Halfway along a robot's track, a pair of rollers holds up the belt's top run. Design the axle that carries both. It is symmetrical about the track's middle, and all distances run from there to either side.

Two frame plates stand at 34 to 40 mm, with 15.4 mm holes. A loose sleeve fills 40 to 58. A 15 x 35 x 15.9 mm bearing follows, to 73.9, then a 2.5 mm washer and an M12 lock nut 14.4 mm high. Nothing may reach beyond 105.

The nuts are tightened to about 25 kN and must clamp plates, sleeves and bearing rings solid. The belt itself weighs little, but a person may step on it: allow 1,000 N on the pair. Bearings go on by hand, outdoors if need be. 200 a year.

The clamp load matters more here than the rollers. A 22 mm middle section, 68 mm long, gives each plate a shoulder, and each nut presses its whole stack against that shoulder. The axle thus also keeps the plates apart.

Outside the shoulders the journals are 14.96 mm, which lets the bearings slide on after zinc plating. Each roller takes 500 N at the middle of its tread, which runs from 56 to 83 mm. That is 29.5 mm outside its plate, so bending is 14,750 / 329 = 45 MPa.

The journal ends at 71 mm, inside the bearing, so the washer meets the bearing's ring first. A 4 mm relief follows before the M12 thread. It is 9.4 mm in diameter, and 25 kN puts 362 MPa on it. That is too close to the yield point of plain C45, so the axle is 42CrMo4.

The thread runs to 93 mm and passes right through the lock nut. Both ends are the same, turned and threaded from bar.

CAD program (build123d, mm):

```python
"""Roller axle."""

import math
from build123d import *

HULL_X = 205
WALL = 2.5
DOUBLER = 5
INNER_X = HULL_X - WALL
SEAT_X = INNER_X - DOUBLER
CLEAR = {3: 3.4, 4: 4.5, 5: 5.5, 6: 6.6, 8: 9, 12: 12.5, 16: 16.5}
PITCH = {3: 0.5, 4: 0.7, 5: 0.8, 6: 1, 8: 1.25, 12: 1.75, 16: 2, 20: 2.5}
WHEEL_U = 56
WHEEL_LIP = 2
SMALL = dict(bore=15, d=35, w=15.9, ring=21, clip=1.5, groove=(37, 1.6), thread=12, washer=(24, 13, 2.5), tip=93)  # ISO 7089
LARGE = dict(bore=25, d=47, w=16, ring=32, clip=1.75, groove=(49.5, 1.85), thread=16, washer=(30, CLEAR[16], 8), tip=103)  # a thick washer, since the nut is smaller than the bearing's bore
BEARING_U = WHEEL_U + WHEEL_LIP
WASHER_U, LARGE_SPACER_D = BEARING_U + LARGE["w"], LARGE["ring"] - 1
RUN = 0.05
TIGHT = 0.05
PLATED_SLIP = 0.04  # journals and spigots that go in by hand, before their zinc
PIN_PLAY = 0.8
PLATE_T, ARM_U, PLATE_U = 6, 26, 34
PIVOT_D, PIVOT_HEAD, SHOCK_PIN_D, SHOCK_PIN_HEAD = 16, (27, 5), 10, (16, 4)
E_CLIPS = {PIVOT_D: (12, 23, 1.3), SHOCK_PIN_D: (8, 16, 1)}  # DIN 6799: groove, outside, thickness
TUBE_D = 30
SPIGOT_D = 25
BUSH_D = 20
BUSH_FLANGE = (24, 2)
TUBE_U = PLATE_U - BUSH_FLANGE[1] - 0.2
AXLE_D = 22
SLIDER_D = LARGE_SPACER_D
YOKE_U = PLATE_U - 0.5
CAP_D, CAP_T = 38, 8
SHAFT_D = 25
MAIN_SEATS = (-1, 53)
REDUCER_W = 87
SLEEVE_L = 92
TORQUE_ARM_T = 8
ANCHOR_BUSH = dict(bore=8, d=22, w=16, ring=14, length=30)
TORQUE_ARM_X = SEAT_X - ANCHOR_BUSH["length"] / 2
MOTOR_X = TORQUE_ARM_X - TORQUE_ARM_T / 2 - REDUCER_W / 2


def eased(corners):
    """Corners (diameter, z) or (diameter, z, chamfer) of a turned outline, as points with the chamfers cut."""
    points = []
    for k, (d, z, *chamfer) in enumerate(corners):
        if not chamfer:
            points.append((d, z))
            continue
        for other in (corners[k - 1], corners[(k + 1) % len(corners)]):
            share = chamfer[0] / math.hypot((other[0] - d) / 2, other[1] - z)
            points.append((d + (other[0] - d) * share, z + (other[1] - z) * share))
    return points


def section(corners):
    """Half the section of a round piece, to be revolved about z."""
    with BuildSketch(Plane.XZ) as sketch:
        with BuildLine():
            Polyline([(d / 2, z) for d, z in eased(corners)], close=True)
        make_face()
    return sketch.sketch


def threaded_end(bearing):
    """Corners of an axle's end, from its journal to its tip: a relief inside the bearing, then the thread, which centres the washer."""
    journal, thread, end = bearing["bore"] - PLATED_SLIP, bearing["thread"], WASHER_U - 3
    root = thread - 1.5 * PITCH[thread]
    return [(journal, end, 0.5), (root, end), (root, end + 4), (thread, end + 4), (thread, bearing["tip"], 1.5), (0, bearing["tip"])]


def both_ends(half):
    return [(d, -z, *chamfer) for d, z, *chamfer in half[::-1]] + half


def pivot_tube_outline():
    """Its spigots are knurled, and bite into the arm's plates."""
    return both_ends([(TUBE_D, ARM_U), (SPIGOT_D + TIGHT, ARM_U), (SPIGOT_D + TIGHT, TUBE_U, 0.5), (BUSH_D, TUBE_U, 0.5)])


def pin_outline(d, head, grip):
    """A headed pin with an E-clip's groove; z = 0 is under the head."""
    groove, _, clip = E_CLIPS[d]
    near, far = grip + PIN_PLAY, grip + PIN_PLAY + clip + 0.05
    return [(0, -head[1]), (head[0], -head[1], 1.5), (head[0], 0), (d - RUN, 0), (d - RUN, near), (groove, near), (groove, far), (d - RUN, far), (d - RUN, grip + 5.5, 1), (0, grip + 5.5)]


def axle_outline(bearing, shoulder=None):
    middle = [(AXLE_D, shoulder), (bearing["bore"] - PLATED_SLIP, shoulder)] if shoulder else []
    return both_ends(middle + threaded_end(bearing))


def sleeve_outline(outside, bore, length, edge=0.3):
    return [(bore, 0, edge), (outside, 0, edge), (outside, length, edge), (bore, length, edge)]


OUTLINES = {
    "pivot tube": pivot_tube_outline(),
    "pivot pin": pin_outline(PIVOT_D, PIVOT_HEAD, 2 * (PLATE_U + PLATE_T)),
    "upper absorber pin": pin_outline(SHOCK_PIN_D, SHOCK_PIN_HEAD, 2 * (PLATE_U + PLATE_T)),
    "lower absorber pin": pin_outline(SHOCK_PIN_D, SHOCK_PIN_HEAD, 2 * (ARM_U + PLATE_T)),
    "road axle": axle_outline(SMALL, ARM_U),
    "roller axle": axle_outline(SMALL, PLATE_U),
    "idler axle": axle_outline(LARGE),
    "arm spacer": sleeve_outline(SMALL["ring"], SMALL["bore"] + 0.1, BEARING_U - ARM_U - PLATE_T),
    "small spacer": sleeve_outline(SMALL["ring"], SMALL["bore"] + 0.1, BEARING_U - PLATE_U - PLATE_T),
    "large spacer": sleeve_outline(LARGE_SPACER_D, LARGE["bore"] + 0.1, BEARING_U - PLATE_U - PLATE_T),
    "large washer": sleeve_outline(*LARGE["washer"]),
    "frame spacer": sleeve_outline(LARGE_SPACER_D, LARGE["bore"] + 0.1, 2 * PLATE_U),
    "slider": sleeve_outline(SLIDER_D, LARGE["bore"] + 0.1, BEARING_U - YOKE_U),
    "reducer spacer": sleeve_outline(33, SHAFT_D + 0.1, HULL_X + MAIN_SEATS[0] - MOTOR_X - SLEEVE_L / 2),
}
COUNTERSINK = 2.24 * 8  # ISO 10642 M8
OUTLINES["hub cap"] = [(CLEAR[8], 0), (CAP_D, 0, 0.5), (CAP_D, CAP_T, 1), (COUNTERSINK, CAP_T), (CLEAR[8], CAP_T - (COUNTERSINK - CLEAR[8]) / 2)]
name = "roller axle"

with BuildPart() as piece:
    revolve(section(OUTLINES[name]), Axis.Z)

result = piece.part
```
